A sweeping robot's lidar stands in an open notch of the front shell. Its support comes from a steel beam inside the shell. Distances run rearward from the lidar's axis.

- Lidar: 92 mm across, 0.65 kg, three M4 threads in its base on a 44 mm circle, one of them straight behind the axis.
- Beam: a level seat, 72 mm wide, from 104 to 153 mm. It has two 5.5 mm holes at 129 mm, 18 mm each side of the middle, and two 6 mm dowels on the middle at 114 and 144 mm, 3 mm proud.
- The shell's wall is 52 mm back. Its opening is 72 mm wide and reaches from 1 mm below the seat to 13 mm above; the lidar's cable shares it.
- It must go in and out from the front, with the shell in place.
- A hand may press on the lidar with 200 N.
- It is in view, and 400 are needed a year.

The seat and the lidar's base are level and close in height, so one flat plate joins them: 5 mm S235, cut by laser and painted.

In front the plate is rounded and 94 mm wide, 1 mm more than the lidar all round. It narrows 6 mm ahead of the shell's wall to a 58 mm tail, which slides in through the opening with 7 mm free each side and room above for the cable.

The tail has two M5 threads, so the screws come from below, inside the robot. Two 6.1 mm holes drop over the dowels and bring the lidar back to its direction. They and the threads are plugged for painting, as 0.06 mm of paint on a hole's wall would use up the 0.1 mm of play.

Under the lidar alone the plate tilts by less than 0.02 degrees. With a 200 N hand on the lidar's front edge, the bending where the seat begins is 200 N x 150 mm + 6 N x 104 mm = 30.6 N m, and 127 MPa on 242 mm3; S235 yields at 235 MPa.

The model, in build123d:

```python
"""Lidar shelf. x runs rearward from the robot's nose, with the lidar's axis at 194; z is the height above the floor, with the lidar's base at 838."""

from math import cos, radians, sin, tan
from build123d import *

X, Y, Z = Vector(1, 0, 0), Vector(0, 1, 0), Vector(0, 0, 1)
CLEAR = {3: 3.4, 4: 4.5, 5: 5.5, 6: 6.6, 8: 9}  # clearance holes, ISO 273 medium
DOWEL_HOLE = 6.1
NOTCH_BACK = 246


def tand(a):
    return tan(radians(a))


def sind(a):
    return sin(radians(a))


def cosd(a):
    return cos(radians(a))


def shape(points):
    """A flat face through corners (u, v), or (u, v, radius) where the corner is round."""
    corners, ends, edges = [Vector(*p[:2]) for p in points], [], []
    for k, (p, given) in enumerate(zip(corners, points)):
        a, b = (corners[k - 1] - p).normalized(), (corners[(k + 1) % len(points)] - p).normalized()
        r, angle = given[2] if len(given) > 2 else 0, a.get_angle(b) / 2
        ends.append((p + a * (r / tand(angle)), p + b * (r / tand(angle))) if r > 0 else (p, p))
        if r > 0:
            edges.append(Edge.make_three_point_arc(ends[-1][0], p + (a + b).normalized() * (r / sind(angle) - r), ends[-1][1]))
    edges += [Edge.make_line(a[1], b[0]) for a, b in zip(ends, ends[1:] + ends[:1]) if (a[1] - b[0]).length > 1e-6]
    face = Face(Wire(edges))
    return face if face.normal_at().Z > 0 else -face


def disc(d, at=(0, 0)):
    return Face(Wire.make_circle(d / 2, Plane((*at, 0))))


def polar(d, count, first=0):
    return [(d / 2 * cosd(first + 360 * k / count), d / 2 * sind(first + 360 * k / count)) for k in range(count)]


def either(v):
    return -v, v


def laid(face, axis, a):
    """A face drawn in (y, z), (x, z) or (x, y), laid square to X, Y or Z at a."""
    return (Plane.YZ.offset(a) if axis == X else Plane.XZ.offset(-a) if axis == Y else Plane.XY.offset(a)) * face


def pad(face, axis, a, b, mode=Mode.ADD):
    """Extrudes one sketch or several along an axis from a to b, in the part that is being built."""
    extrude([laid(f, axis, a) for f in (face if isinstance(face, list) else [face])], b - a, dir=axis, mode=mode)


def pocket(face, axis, a, b):
    pad(face, axis, a, b, Mode.SUBTRACT)


def holes(places, d, axis, a, b):
    """Holes along an axis. One of a screw's own diameter is tapped."""
    pocket([disc(d, p) for p in places], axis, a, b)


LIDAR_Z = 838
BEAM = 5
LIDAR_X = 194
LIDAR_D = 92
LIDAR_BOLT = 22
SHELF_BOLTS, SHELF_DOWELS = [(323, y) for y in either(18)], [(x, 0) for x in (308, 338)]

with BuildPart() as shelf:
    r = LIDAR_D / 2 + 1
    side = [(LIDAR_X - r, r, r), (NOTCH_BACK - 6, r, 10), (NOTCH_BACK - 6, 29, 3), (347, 29, 5)]
    pad(shape([*side, *((x, -y, c) for x, y, c in side[::-1])]), Z, LIDAR_Z - BEAM, LIDAR_Z)
    holes([(LIDAR_X + u, v) for u, v in polar(2 * LIDAR_BOLT, 3)], CLEAR[4], Z, LIDAR_Z - BEAM, LIDAR_Z)
    holes(SHELF_BOLTS, 5, Z, LIDAR_Z - BEAM, LIDAR_Z)
    holes(SHELF_DOWELS, DOWEL_HOLE, Z, LIDAR_Z - BEAM, LIDAR_Z)

result = shelf.part
```
